- Carries a warning lamp with sounder, which hangs lens down behind the end plate of a rail cart.
- The lamp's base is 136 mm across. Three M6 screws come up through it, on a circle of 60 mm radius, one of them on the side away from the end plate.
- The lamp's axis is 75 mm from the end plate's inner face.
- An 8 mm cable comes down into the lamp on its axis.
- The lamp weighs 0.5 kg and is 150 mm high; allow a knock of 200 N at its lower end.
- The space above is hard to reach with a spanner once the deck is on.
- 120 needed yearly.

With no room for a spanner above, the screws need threads in the bracket itself. So it is a level plate of 6 mm S235, laser-cut, then drilled and tapped M6 at the three places. Six millimetres gives a thread as long as the screw's diameter.

The plate is 150 × 150 mm, which covers the lamp's 136 mm base with 7 mm to spare all round. Its rear edge is welded to the end plate, and the two free corners are rounded to 30 mm.

A 20 mm hole in the middle passes the 8 mm cable with room to feed it by hand.

The knock of 200 N, 150 mm below the plate, makes 30 N m at the weld. The section modulus is 150 × 6²/6 = 900 mm³, so the plate sees 33 MPa and needs no rib.

The part in OpenSCAD (millimetres):

```openscad
// Lamp bracket. Its origin lies on the lamp's axis, in the plate's underside; y points away from the end plate, whose inner face is at y = -75.

$fn = 96;

DECK_L = 4000;
PLATE_T = 15;
OVERHANG = 10;
END_Y = DECK_L / 2 - OVERHANG;
GIRDER_END = END_Y - PLATE_T;
LAMP_Y = -1900;
LAMP_SCREW_R = 60;
BRACKET_T = 6;

BRACKET_W = 150;
BRACKET_TOP = 75;
CORNER_R = 30;
SCREW_D = 6;
CABLE_D = 20;

eps = 0.01;

module outline() {
    bottom = -GIRDER_END - LAMP_Y;
    hull() {
        translate([-BRACKET_W / 2, bottom])
            square([BRACKET_W, BRACKET_TOP - CORNER_R - bottom]);
        for (side = [-1, 1])
            translate([side * (BRACKET_W / 2 - CORNER_R), BRACKET_TOP - CORNER_R])
                circle(r = CORNER_R);
    }
}

// Children evenly spaced on a circle.
module ring(r, count, start = 0) {
    for (k = [0 : count - 1])
        rotate(start + 360 * k / count)
            translate([r, 0])
                children();
}

module lamp_bracket() {
    difference() {
        linear_extrude(BRACKET_T)
            outline();
        translate([0, 0, -eps])
            linear_extrude(BRACKET_T + 2 * eps) {
                ring(LAMP_SCREW_R, 3, 90)
                    circle(d = SCREW_D);
                circle(d = CABLE_D);
            }
    }
}

lamp_bracket();
```
